Between a robot's forearm and its wrist sits the roll reducer, and this part holds it. Datum: the arm's front face on the roll axis, z forward. The arm offers a 110 H7 bore with 24.5 mm of free depth, 12 M5 threads on 131 mm from 15°, and a 4 mm pin at the bottom of that circle. The reducer's seat is at z = 12: 60 mm pilot, 90 mm case, eight M5 threads on 76 from 22.5°. A tail 42 mm across reaches back from it. Its 110 mm output turns from z = 40 to 64, where the moving wrist begins. A gauge there, at radius 58 on top, needs a mark for its 3 mm feeler on the still side. Bending is about 90 N m at rest; roll torque peaks at 127 N m. Coolant spray. 300 a year.

Everything here is round and on one axis, so a simple A356 sand casting is turned all over, and its holes are drilled in a jig.

A spigot of 109.92 mm, 24 mm long, enters the arm and centres the wrist; its 1.5 mm chamfer helps it in. The 142 mm flange is 12 mm thick and takes the 12 arm screws. Inside, a 17 mm web carries the reducer on a 60 mm pilot, with its eight screws put in from behind. The spigot's 98 mm bore leaves room for their heads and the reducer's tail.

A sleeve reaches forward over the turning output, with 0.6 mm of clearance, and ends 1 mm short of the moving wrist, so spray meets only a narrow gap. It is 121 mm outside, which just clears the arm screws' heads. A 3 mm cone in its end face, at radius 58, is the gauge's mark. A reamed 4 mm hole takes the arm's pin.

CAD program (FreeCAD, mm):

```python
"""Wrist housing. z points forward and y up; z = 0 is the wrist centre, so the arm's front face lies at z = -207."""

import math
import FreeCAD as App
import Part
from FreeCAD import Vector

FOREARM_L = 670
CLEAR = {3: 3.4, 4: 4.5, 5: 5.5, 6: 6.6, 8: 9, 10: 11, 12: 13.5, 20: 22}
DRILL_POINT = 140
WRIST_DOWEL = (4, 12)


def polar(r, angle):
    return r * math.cos(math.radians(angle)), r * math.sin(math.radians(angle))


def around(z, d, angles):
    """Points on a pitch circle d at height z."""
    return [Vector(*polar(d / 2, a), z) for a in angles]


def spaced(count, first=0):
    return [first + 360 * k / count for k in range(count)]


def through_holes(d, depth, spots):
    """Cylinders that go up from the spots."""
    return [Part.makeCylinder(d / 2, depth, spot) for spot in spots]


def gauge_cone(spot, d=3):
    """The cone in whose bottom the dial gauge's feeler finds an axis's zero."""
    depth = 0.3
    down = Vector(0, 0, -1)
    point = d / 2 / math.tan(math.radians(DRILL_POINT / 2))
    mouth = Part.makeCylinder(d / 2, depth, spot, down)
    return mouth.fuse(Part.makeCone(d / 2, 0, point, spot + down * depth, down))


WAVE_ANGLES = spaced(8, 22.5)
ROLL_PILOT_D = 60
ROLL_CASE_PCD = 76
ROLL_H = 52
ARM_FRONT = 463
WRIST_PILOT_D, WRIST_PCD, WRIST_ANGLES = 110, 131, spaced(12, 15)
WRIST_SPIGOT_L = 24
WRIST_PLAY = 0.08
ROLL_SEAT_X = -195  # names that end in _X are places along z, from the wrist centre
NECK_X = ROLL_SEAT_X + ROLL_H
HOUSING_X = ARM_FRONT - FOREARM_L
SPIGOT_X, SPIGOT_R, A4_GAUGE_R = HOUSING_X - WRIST_SPIGOT_L, (WRIST_PILOT_D - WRIST_PLAY) / 2, 58
HOUSING = [
    (49, SPIGOT_X, 0.5), (SPIGOT_R, SPIGOT_X, 1.5), (SPIGOT_R, HOUSING_X), (71, HOUSING_X, 0.8), (71, ROLL_SEAT_X, 1), (60.5, ROLL_SEAT_X), (60.5, NECK_X - 1, 0.5), (55.6, NECK_X - 1, 0.3), (55.6, ROLL_SEAT_X),
    (ROLL_PILOT_D / 2, ROLL_SEAT_X, 0.5), (ROLL_PILOT_D / 2, HOUSING_X - 5, 0.5), (49, HOUSING_X - 5),
]
HOUSING_HOLES = [
    # arm screws
    *through_holes(CLEAR[5], ROLL_SEAT_X - HOUSING_X, around(HOUSING_X, WRIST_PCD, WRIST_ANGLES)),
    # reducer screws
    *through_holes(CLEAR[5], ROLL_SEAT_X - HOUSING_X + 5, around(HOUSING_X - 5, ROLL_CASE_PCD, WAVE_ANGLES)),
    # the reamed hole by which the joint is clocked
    *through_holes(WRIST_DOWEL[0], ROLL_SEAT_X - HOUSING_X, [Vector(0, -WRIST_PCD / 2, HOUSING_X)]),
    gauge_cone(Vector(0, A4_GAUGE_R, NECK_X - 1)),
]


def outline(points):
    """A face in XZ through the (radius, height) points; a third number chamfers that corner."""
    corners = []
    for before, here, after in zip([points[-1], *points], points, [*points[1:], points[0]]):
        p = Vector(here[0], 0, here[1])
        if len(here) > 2:
            a = (Vector(before[0], 0, before[1]) - p).normalize()
            b = (Vector(after[0], 0, after[1]) - p).normalize()
            corners += [p + a * here[2], p + b * here[2]]
        else:
            corners.append(p)
    return Part.Face(Part.makePolygon([*corners, corners[0]]))


def turned(profile):
    """The solid of a (radius, height) outline about the z axis."""
    return outline(profile).revolve(Vector(0, 0, 0), Vector(0, 0, 1), 360)


result = turned(HOUSING).cut(HOUSING_HOLES)
Part.show(result)
```
